The cutter motor of a robotic mower moves up and down by 30 mm to set the cut, and this part carries it and keeps water off it. The motor is 45 mm across, 58 long and weighs 0.52 kg, with an 18 mm pilot and four M3 holes on a 32 mm circle in its lower face, which is the datum. At the lowest cut a fixed sleeve surrounds the part from 43 to 108 mm up; its bore is 70.8 mm at the bottom and widens by half a degree, with three slots at least 5 mm wide. Outside it, at radii of 39 to 42.4 mm, three ramps offer their support 53 mm up. A shield with a 41.1 mm bore goes underneath and clamps the lip of a bellows there, from a radius of 31.6 mm outwards, and a lost blade shakes the disc, 25 mm below the datum, with 28 N. Yearly need: 30,000.

At the lowest cut the part is least guided, so that case sets its height. With the top 76 mm above the datum, 33 mm stand in the sleeve. A lost blade then presses on the sleeve's mouth with 28 × (76 + 25) / 33 = 86 N. Glass-filled nylon takes that with a 2.8 mm wall.

The outside tapers by the same half degree as the sleeve, so at the lowest cut the gap is 0.3 mm per side along the whole engaged length. At the highest it grows to 0.55 mm, but there 63 mm are engaged. Three lugs, 4.4 mm wide with rounded feet, pass through the slots and stand on the ramps.

The 3 mm floor has a hole for the motor's pilot and four for its screws. A groove outside them takes an O-ring under the motor. Three bosses between motor and wall take the shield's screws from below, and a low ring centres the shield.

The model, in CadQuery:

```python
"""Motor cup. Heights are above the ground at the lowest cut; the datum, the motor's lower face, is at z = 46."""

import math
import cadquery as cq

WALL = 3
FINE_DRAFT, LEAST_DRAFT = 0.6, 0.52
MEDIUM = (3.5, 2.8, 4, 8)
CUP_R = 35.4
CUP_BOTTOM = 43
CUP_TOP = 122
RAMP_Z = 99
RAMP_OUT = 42.4
LUG_WIDTH = 4.4
RAMPS = 3
CUTTER_SCREW_R = 16
SHIELD_SCREW_R = 28.3


def post(d, root, tip, angle=FINE_DRAFT):
    """A boss or core pin that is d across at its tip."""
    length = abs(tip - root)
    return cq.Solid.makeCone(d / 2 + length * math.tan(math.radians(angle)), d / 2, length, cq.Vector(0, 0, root), cq.Vector(0, 0, tip - root))


def pilot(screw, mouth, end):
    """The cored hole of a thread-forming screw, with its draft."""
    return post(screw[1] - abs(end - mouth) * math.tan(math.radians(LEAST_DRAFT)), mouth, end, LEAST_DRAFT)


floor, lean = CUP_BOTTOM + WALL, (CUP_TOP - CUP_BOTTOM) * math.tan(math.radians(0.5))

profile = (
    cq.Sketch()
    .polygon([
        (9.1, CUP_BOTTOM), (19.4, CUP_BOTTOM), (19.5, CUP_BOTTOM - 1.5), (20.3, CUP_BOTTOM - 1.5), (20.4, CUP_BOTTOM),
        (CUP_R - lean, CUP_BOTTOM), (CUP_R, CUP_TOP), (CUP_R - 2.8, CUP_TOP),
        (CUP_R - lean - 2.8, floor), (9.2, floor), (9.1, CUP_BOTTOM),
    ])
    .vertices(cq.selectors.NearestToPointSelector((CUP_R - lean, CUP_BOTTOM, 0)))
    .fillet(0.6)
    .reset()
    .vertices(cq.selectors.NearestToPointSelector((CUP_R - lean - 2.8, floor, 0)))
    .fillet(1)
    .reset()
)
cup = cq.Workplane("XZ").placeSketch(profile).revolve(360, (0, 0, 0), (0, 1, 0))

# Groove of the O-ring under the motor, outside its shaft and screws
groove = (
    cq.Workplane("XZ")
    .polyline([(19.25, floor), (19.3, floor - 1.2), (21.3, floor - 1.2), (21.35, floor)])
    .close()
    .revolve(360, (0, 0, 0), (0, 1, 0))
)
cup = cup.cut(groove)

lug = (
    cq.Sketch()
    .polygon([
        (-LUG_WIDTH / 2 - 0.2, CUP_TOP), (-LUG_WIDTH / 2 + 0.02, RAMP_Z),
        (LUG_WIDTH / 2 - 0.02, RAMP_Z), (LUG_WIDTH / 2 + 0.2, CUP_TOP),
        (-LUG_WIDTH / 2 - 0.2, CUP_TOP),
    ])
    .vertices("<Y")
    .fillet(LUG_WIDTH / 2 - 0.01)
    .reset()
)
ramp = (
    cq.Workplane("YZ")
    .workplane(offset=CUP_R - 1.5)
    .placeSketch(lug)
    .extrude(12)
    .intersect(cq.Workplane(obj=post(2 * RAMP_OUT + 2, CUP_TOP, RAMP_Z - 1)))
)
for k in range(RAMPS):
    cup = cup.union(ramp.rotate((0, 0, 0), (0, 0, 1), 360 * k / RAMPS))

shield_screws = cq.Workplane("XY").polarArray(SHIELD_SCREW_R, 60, 360, 3)
boss = post(MEDIUM[3] + 0.6, floor - 1, floor + 10)
core = pilot(MEDIUM, CUP_BOTTOM, floor + 8)
cutter_holes = (
    cq.Workplane("XY")
    .workplane(offset=CUP_BOTTOM)
    .polarArray(CUTTER_SCREW_R, 45, 360, 4)
    .circle(3.4 / 2)
    .extrude(WALL)
)

result = (
    cup
    .union(shield_screws.eachpoint(lambda loc: boss.moved(loc), True))
    .cut(shield_screws.eachpoint(lambda loc: core.moved(loc), True))
    .cut(cutter_holes)
)
```
